- A wafer cassette slides onto a 6 mm platform that must be levelled on its two carrying forks. Jacking screws beside each of four points push the platform up; this part pulls it down against them.
- Depths from the platform's top face:
  - pocket, 18.5 mm wide, to 1.7 mm
  - bore of 9 mm to 3.5 mm, ending in a ledge
  - hole of 5.5 mm through to 6 mm
  - M5 thread in the fork from there, 10 mm deep
- Nothing may stand above the top face.
- It's turned from above with a screwdriver.
- Load: the cassette's 12 N bears 25 mm ahead of the front jacking screws, so it pulls on the rear two of these parts, 66 mm behind those: 12 × 25 / 66 / 2 = 2.3 N each. Add the pull against the jacking screws.
- Clean room; no flaking coating. 480 a year.

I turn the screw from stainless 303, which cuts cleanly and needs no coating that could flake.

The head is a rim 11.5 mm across and 1.3 mm thick, its top 0.2 mm below the platform's. A driver slot 1.3 mm wide and 0.9 mm deep leaves only 0.4 mm of rim under it, too thin to clamp with. So an 8.5 mm collar below the rim, 2 mm high, does the pulling. It sits on the ledge at 3.5 mm and keeps the rim 0.2 mm off the pocket's floor.

Under the collar a 3.8 mm neck, 1.6 mm long, lets the threading tool run out. The M5 shank ends 14 mm below the top face. That puts 8 mm of it in the fork, with 2 mm of thread to spare below.

A flush head would have no margin. With a rim of 1.5 mm, rim and collar would together be 3.5 mm high, just as deep as the ledge lies; with ±0.1 mm on that height and on the ledge's depth, the rim could stand 0.2 mm above the top face. With 1.3 mm they are 3.3 mm high: at worst 3.4 mm on a ledge 3.4 mm deep, which is level with the top face and not above it.

The part in CadQuery (millimetres):

```python
"""Levelling screw. z = 0 is the rim's underside, 1.5 mm below the platform's top face."""

import cadquery as cq

UNDERCUT = {4: 1.3, 5: 1.6, 6: 1.6}

SCREW_SLOT = 0.9
COLLAR_D, COLLAR_T = 8.5, 2
RIM_T = 1.3  # 0.2 less than flush, so that tolerances can't lift it above the platform
edge = 0.3

screw = (
    cq.Workplane("XZ")
    .polyline([
        (0, -12.5),
        (5 / 2 - edge, -12.5),
        (5 / 2, -12.5 + edge),
        (5 / 2, -COLLAR_T - UNDERCUT[5]),
        (3.8 / 2, -COLLAR_T - UNDERCUT[5]),
        (3.8 / 2, -COLLAR_T),
        (COLLAR_D / 2, -COLLAR_T),
        (COLLAR_D / 2, 0),
        (11.5 / 2, 0),
        (11.5 / 2, RIM_T - edge),
        (11.5 / 2 - edge, RIM_T),
        (0, RIM_T),
    ])
    .close()
    .revolve(360, (0, 0, 0), (0, 1, 0))
)

slot = cq.Workplane("XY", origin=(0, 0, RIM_T - SCREW_SLOT)).rect(14, 1.3).extrude(3)
screw = screw.cut(slot)

result = screw
```
